An android's head turns on this shaft, which stands on the neck's universal joint. Datum: the top face of the joint's hub, upward positive.

The hub is 22 mm across, with a 10 mm bore 16 mm deep and a 4 mm cross hole, fore and aft, 10 mm down. A lever of 4 mm sheet lies round the hub with its upper face at 0, and must be held by M3 screws from below at x ±10.5, y ±12.5. Two ball bearings 20 x 32 x 7 sit at 5 to 12 and 16 to 23 mm, with a spacer between and a 20 mm circlip above. The turning servo hangs overhead. Its disc horn, 2 mm thick, faces down at 26.9 mm, with 3 mm holes at x ±6.5 and a central screw head 5.5 across and 1.6 high.

Loads at stall: up to 1,200 N of pull, 22 N m of nodding and 2.6 N m of turning. With the head bowed 45°, 780 N of that pull acts across the shaft, at the joint's centre 31 mm below the datum. One a year.

Bearing seats, groove and shoulder must share an axis, so they are turned in one clamping, from 7075-T6; the lower plug follows in a collet.

The plug is 9.97 mm across and 15 mm long. A spring pin holds it, and even the whole 1,200 N pull bears on about 40 mm², 30 MPa. The 780 N across the shaft asks more: at 31 mm it bends the plug's root with 24 N m, about 250 MPa, the highest stress in the part and half of the 500 MPa at which 7075-T6 yields. Above it a 41 mm flange, 4 mm thick, rests on the hub and takes the lever's four M3 threads. A 23 mm step lifts the first bearing to 5 mm and touches only its inner ring.

The seat is 20.01 mm, so the inner rings are pressed on. Nodding at stall bends it with 22 N m, about 28 MPa.

The shaft ends at 26.4 mm, 0.5 mm below the horn. A recess 6.5 mm wide and 2 mm deep clears the screw head. Two 3 mm dowels, sunk 7.5 mm, drive the turn with 2.6 / 0.013 = 200 N each. Their holes leave 1.5 mm of wall behind the circlip's groove.

CAD program (CadQuery, mm):

```python
"""Yaw spindle."""

import cadquery as cq

NECK_JOINT = (10, 22, 31, 16)  # DIN 808 10 x 22 x 62
JOINT_PIN, JOINT_PIN_IN = 4, 10  # ISO 8752 spring pin, and its place from the end of the hub
LEVER_SCREWS = [(x, y) for x in (-10.5, 10.5) for y in (-12.5, 12.5)]
SPINDLE_FLANGE, SPINDLE_FLANGE_T, SPINDLE_TOP, DRIVE_PINS, DRIVE_PIN_DEPTH = 41, 4, 26.4, [(-6.5, 0), (6.5, 0)], 7.5
HORN_RECESS = (6.5, 2)
BEARING, BEARING_Z = (20, 32, 7), (5, 16)  # 6804; above the neck joint's hub


def spigot(joint, shoulder):
    """The end of a shaft in a universal joint's hub, upward from its shoulder."""
    r, top = joint[0] / 2 - 0.015, shoulder + joint[3] - 1
    return [(r, shoulder), (r, top - 0.6), (r - 0.6, top), (0, top)]


SEAT_IN = (BEARING[0] + 0.01) / 2
CLIP_Z, CLIP_GROOVE = BEARING_Z[1] + BEARING[2], (19, 1.3)  # DIN 471 20
SPINDLE = [*[(r, -z) for r, z in spigot(NECK_JOINT, 0)[::-1]], (SPINDLE_FLANGE / 2, 0), (SPINDLE_FLANGE / 2, SPINDLE_FLANGE_T), (11.5, SPINDLE_FLANGE_T), (11.5, BEARING_Z[0]),
           (SEAT_IN, BEARING_Z[0]), (SEAT_IN, SPINDLE_TOP - 0.3), (SEAT_IN - 0.3, SPINDLE_TOP), (0, SPINDLE_TOP)]

clip_groove = (
    cq.Workplane("XY", origin=(0, 0, CLIP_Z))
    .circle(BEARING[0])
    .circle(CLIP_GROOVE[0] / 2)
    .extrude(CLIP_GROOVE[1])
)
joint_pin = cq.Workplane("XZ", origin=(0, 0, -JOINT_PIN_IN)).circle(JOINT_PIN / 2).extrude(10, both=True)

spindle = (
    cq.Workplane("XZ")
    .polyline(SPINDLE)
    .close()
    .revolve(360, (0, 0), (0, 1))
    .cut(clip_groove)
    .copyWorkplane(cq.Workplane("XY", origin=(0, 0, SPINDLE_FLANGE_T)))
    .pushPoints(LEVER_SCREWS)
    .hole(3, SPINDLE_FLANGE_T)
    .copyWorkplane(cq.Workplane("XY", origin=(0, 0, SPINDLE_TOP)))
    .pushPoints(DRIVE_PINS)
    .hole(3, DRIVE_PIN_DEPTH)
    .pushPoints([(0, 0)])
    .hole(*HORN_RECESS)
    .cut(joint_pin)
)

result = spindle
```
